Design the elbow end of a delta robot's upper arm. It closes the arm's carbon tube, 56 mm outside and 52 inside, and carries the shaft from which two parallel rods hang.

Measured from the centre of the tube's end, that shaft's axis lies 20 mm further out and 24 mm below, square to the tube. It runs in two 12 × 21 × 5 mm bearings, whose outer faces are 70 mm apart; they also take side thrust. Their outer rings must not creep. The rods' forks swing on the same axis and start 38.5 mm to either side of the middle; only a boss on each, 14.8 mm in diameter, reaches further in, to its bearing.

The pair of rods pushes or pulls with up to 1,180 N. For calibration, a gauge with a 3 mm pin rests on top, 29 mm above the tube's axis and 4 mm beyond its end. The arm swings fast, so weight counts here most. We build 300 a year, for dry food halls.

With the rods loaded alike, each bearing takes 590 N. The bearings sit in the ends of a barrel, 25 mm in diameter and 76 mm long, which leaves 0.5 mm to each fork. Their seats are 0.01 mm under size, and shoulders behind them take the side thrust. An M4 set screw over each outer ring guards against creep; both enter where the barrel merges into the body and the wall is thick.

From the barrel a wedge widens up to the tube, so the load passes round the tube's rim. Its front is hollowed out above the barrel, down to a 3 mm web, to save weight at the arm's end. The spigot is 51.7 mm in diameter, 40 mm long and bored to 46, for a bonded joint.

A flat with a 3 mm hole takes the gauge. The piece is milled from 6061 from four sides, the set screws' holes are drilled at an angle, and the spigot is turned last from a stub.

The part in CadQuery (millimetres):

```python
"""Elbow crosspiece."""

import math
import cadquery as cq

ARM, ELBOW_DROP = 331, 24  # along the tube, and under its axis


def polar(radius, angle):
    return radius * math.cos(math.radians(angle)), radius * math.sin(math.radians(angle))


LEAD = 0.5  # lead-in chamfer
GLUE = 0.3
FLOAT = 0.1
PRESS = 0.01
SWING_BEARING = (12, 21, 5)
ARM_TUBE, ARM_TUBE_END = (56, 52), 311
ARM_SPIGOT, ARM_SPIGOT_BORE = 40, 46
ARM_SPIGOT_R = (ARM_TUBE[1] - GLUE) / 2
ARM_SPIGOT_CHAMFER = 1
CROWN_R, CROWN_T, BARREL_R, BARREL_HALF = 29.5, 8, 12.5, 38
BARREL = (ARM - ARM_TUBE_END, -ELBOW_DROP)
SCALLOP = [(0, CROWN_R + 1), (4, CROWN_R + 1), (7, 54)]  # a short neck blends into the crosspiece's back
SCALLOP_R = 4
RECESS_R, RECESS_SILL, RECESS_FLOOR, RECESS_CORNER = 23, -12, 3, 7
LOCK_SCREW_TURN, MARK, MARK_FLAT = 55, 3, 0.5
RECESS_NOTCH = (RECESS_R - 1.5, 7)
SWING_SEAT = 35
SWING_Z, SWING_BORE, SWING_WAY = SWING_SEAT - SWING_BEARING[2], SWING_BEARING[1] - PRESS, 18.5


def tangent(point, centre, radius, side):
    """Where a line from the point touches the circle."""
    dx, dy = point[0] - centre[0], point[1] - centre[1]
    x, y = polar(radius, math.degrees(math.atan2(dy, dx) + side * math.acos(radius / math.hypot(dx, dy))))
    return centre[0] + x, centre[1] + y


def crosspiece_side():
    """Seen along the barrel: a wedge from the crown down to the barrel."""
    crown, heel = (CROWN_T, CROWN_R + 1), (0, -CROWN_R - 1)
    front, under = tangent(crown, BARREL, BARREL_R, -1), tangent(heel, BARREL, BARREL_R, 1)
    return (
        cq.Workplane("XY")
        .moveTo(*crown)
        .lineTo(0, crown[1])
        .lineTo(*heel)
        .lineTo(*under)
        .threePointArc((BARREL[0] + BARREL_R, BARREL[1]), front)
        .close()
    )


def crosspiece_front():
    """Seen along the tube: flanks from the crown out to the barrel's ends."""
    corner, low = (BARREL[1] + BARREL_R, BARREL_HALF), BARREL[1] - BARREL_R - 1
    y, z = tangent(corner, (0, 0), CROWN_R, -1)
    return (
        cq.Workplane("YZ")
        .moveTo(y, -z)
        .threePointArc((CROWN_R, 0), (y, z))
        .lineTo(*corner)
        .lineTo(low, BARREL_HALF)
        .lineTo(low, -BARREL_HALF)
        .lineTo(corner[0], -BARREL_HALF)
        .close()
    )


LOCK_Z = SWING_SEAT - SWING_BEARING[2] / 2
LOCK_SCREW = (4, 4)


def swing_bore():
    """A seat at each end: the shoulders take the rods' side thrust."""
    radius, floor = SWING_BORE / 2, SWING_Z - FLOAT / 2
    half = [(SWING_WAY / 2, floor), (radius, floor), (radius, BARREL_HALF - LEAD), (radius + LEAD, BARREL_HALF), (0, BARREL_HALF)]
    return (
        cq.Workplane("XZ", origin=(*BARREL, 0))
        .polyline([(r, -z) for r, z in reversed(half)] + half)
        .close()
        .revolve(360, (0, 0, 0), (0, 1, 0))
    )


def elbow_locks():
    """Radial screw holes, one into each bearing seat."""
    x, y = polar(SWING_BEARING[1] / 2, LOCK_SCREW_TURN)
    place = cq.Plane(
        origin=(BARREL[0] + x, BARREL[1] + y, 0),
        xDir=(0, 0, 1),
        normal=(*polar(1, LOCK_SCREW_TURN), 0),
    )
    return (
        cq.Workplane(place)
        .workplane(offset=-1)
        .pushPoints([(LOCK_Z, 0), (-LOCK_Z, 0)])
        .circle(LOCK_SCREW[0] / 2)
        .extrude(9)
    )


front = BARREL[0] + BARREL_R + 1

# turned envelope, from (x, radius)
envelope = (
    cq.Workplane("XY")
    .polyline([
        (0, 0),
        (0, ARM_SPIGOT_BORE / 2),
        (-ARM_SPIGOT, ARM_SPIGOT_BORE / 2),
        (-ARM_SPIGOT, ARM_SPIGOT_R - ARM_SPIGOT_CHAMFER),
        (-ARM_SPIGOT + ARM_SPIGOT_CHAMFER, ARM_SPIGOT_R),
        (0, ARM_SPIGOT_R),
        *SCALLOP,
        (front, SCALLOP[-1][1]),
        (front, 0),
    ])
    .close()
    .revolve(360, (0, 0, 0), (1, 0, 0))
    .edges(cq.selectors.NearestToPointSelector((SCALLOP[1][0], 0, 0)))
    .fillet(SCALLOP_R)
)

spigot = cq.Workplane("XY", origin=(-ARM_SPIGOT - 1, 0, 0)).box(
    ARM_SPIGOT + 1, ARM_TUBE[0], ARM_TUBE[0], centered=(False, True, True)
)

recess = (
    cq.Workplane("YZ", origin=(RECESS_FLOOR, 0, 0))
    .circle(RECESS_R)
    .extrude(front)
    .cut(
        cq.Workplane("XY", origin=(0, RECESS_SILL - 2 * RECESS_R, 0))
        .box(2 * front, 2 * RECESS_R, 4 * RECESS_R, centered=(False, False, True))
    )
    .edges("|X and <Y")
    .fillet(RECESS_CORNER)
)
notch = (
    cq.Workplane("YZ", origin=(RECESS_FLOOR, 0, 0))
    .center(RECESS_NOTCH[0], 0)
    .circle(RECESS_NOTCH[1] / 2)
    .extrude(front)
)

# flat and hole take the calibration gauge
flat = cq.Workplane("XY", origin=(0, CROWN_R - MARK_FLAT, 0)).box(
    2 * front, 5, 2 * BARREL_HALF, centered=(True, False, True)
)
mark = cq.Workplane("XZ", origin=(CROWN_T / 2, CROWN_R, 0)).circle(MARK / 2).extrude(2)

result = (
    crosspiece_side()
    .extrude(BARREL_HALF + 1, both=True)
    .intersect(crosspiece_front().extrude(front))
    .union(spigot)
    .intersect(envelope)
    .cut(recess.union(notch))
    .cut(swing_bore())
    .cut(elbow_locks())
    .cut(flat)
    .cut(mark)
)
```
